This block seats an instrument arm on a galvanised tube of 48.3 mm diameter, anywhere along it and at any angle round it. Eighty are needed each year.

Its back is the datum and lies flat on the arm, a steel plate. Four M5 bolts come through the plate on a 60 mm circle, at 45° to the tube, and end 16 mm above the back. Each has a steel bush of 7 mm diameter and 7.1 mm length with a 10 by 1 mm flange on the plate, then a washer of 8 by 12 by 1.2 mm and a lock nut of 8 mm across flats. The washer should squeeze the block by 0.1 mm before it meets the bush.

Two worm-drive bands, 12 mm wide and 0.7 mm thick, hold the tube down, each drawn to a tension of 600 N. The joint must hold 10 N·m about the tube in seawater, and the bands must not touch the plate.

A vee seats the tube on two lines whatever its tolerance. At 140° and 6 mm deep, the bands press it in with about 2,500 N. With a wet friction of 0.15 that holds 2,500 × 0.15 × 0.024 = 9 N·m, and the bands' own grip round tube and bridge adds about 12, against the 10 asked.

Both bands pass side by side through one tunnel, 27.8 mm wide, and round a bridge of 34 mm with 4 mm corners. A groove 1.6 mm deep in the back keeps them off the plate.

The nut pockets are 8.2 mm wide, so they hold the nuts by their flats. Their floors lie 7.2 mm above the back, 0.1 mm more than the bush is long.

Tunnel, pockets and vee in one block suit printing, and 80 a year pay for no mould. PETG is printed solid, back down, so that neither bands nor sea pressure crush it. The block is 62 by 64 by 24 mm.

CAD program (CadQuery, mm):

```python
"""Tube saddle."""

from math import cos, radians, sin, tan
import cadquery as cq

SLOT_R = 30
SLOT_ARC = 45
NUT_AF, NUT_PLAY, NUT_SEAT = 8, 0.2, 7.2  # the pocket's floor lies this far above the saddle's back, on a whole layer
NUT_WASHER_L = 12
NUT_WASHER_R = 2
BUSH_D = 7
BUSH_FLANGE_D = 10
BUSH_FLANGE_T = 1
BUSH_PLAY = 0.2
SADDLE_W, VEE_DEPTH, VEE_ANGLE = 64, 6, 140
TUBE_SADDLE_L, TUBE_SADDLE_T = 62, 24
BAND_W = 12
BAND_T = 0.7
BAND_PITCH = 15
BRIDGE_W, BRIDGE_R, BAND_GROOVE, TUNNEL_MOUTH, TUNNEL_PLAY = 34, 4, 1.6, 59, 0.4  # the band's way through a saddle


def ring_of(diameter, count, start=90):
    return [(diameter / 2 * cos(radians(start + 360 * k / count)), diameter / 2 * sin(radians(start + 360 * k / count))) for k in range(count)]


BOLTS = ring_of(2 * SLOT_R, 4, SLOT_ARC)
length = TUBE_SADDLE_L
thickness = TUBE_SADDLE_T
tunnel_width = BAND_PITCH + BAND_W

block = (
    cq.Workplane("XY")
    .rect(length, SADDLE_W)
    .extrude(thickness)
    .edges("|Z")
    .fillet(4)
    .faces(">Z")
    .chamfer(1)
)

half = VEE_DEPTH * tan(radians(VEE_ANGLE / 2))
vee = (
    cq.Workplane("YZ")
    .polyline([(0, thickness - VEE_DEPTH), (half, thickness), (-half, thickness)])
    .close()
    .extrude(length / 2, both=True)
)

root = BRIDGE_W / 2 + 2 * BAND_T
bridge = (
    cq.Workplane("XY", origin=(0, 0, BAND_GROOVE))
    .box(length, BRIDGE_W, 2 * thickness, centered=(True, True, False))
    .edges("|X")
    .fillet(BRIDGE_R)
)
tunnel = (
    cq.Workplane("YZ")
    .polyline([(-root, 0), (root, 0), (TUNNEL_MOUTH / 2, thickness), (-TUNNEL_MOUTH / 2, thickness)])
    .close()
    .extrude(tunnel_width / 2 + TUNNEL_PLAY, both=True)
    .cut(bridge)
)

# passes the washer, and holds the nut by its flats
pockets = (
    cq.Workplane("XY", origin=(0, 0, NUT_SEAT))
    .pushPoints(BOLTS)
    .rect(NUT_AF + NUT_PLAY, NUT_WASHER_L + NUT_PLAY)
    .extrude(thickness - NUT_SEAT)
    .edges("|Z")
    .fillet(NUT_WASHER_R + NUT_PLAY / 2)
)

bushes = cq.Workplane("XY").pushPoints(BOLTS).circle((BUSH_D + BUSH_PLAY) / 2).extrude(thickness)
flanges = cq.Workplane("XY").pushPoints(BOLTS).circle(BUSH_FLANGE_D / 2 + BUSH_PLAY).extrude(BUSH_FLANGE_T)

result = block.cut(vee).cut(tunnel).cut(pockets).cut(bushes).cut(flanges)
```
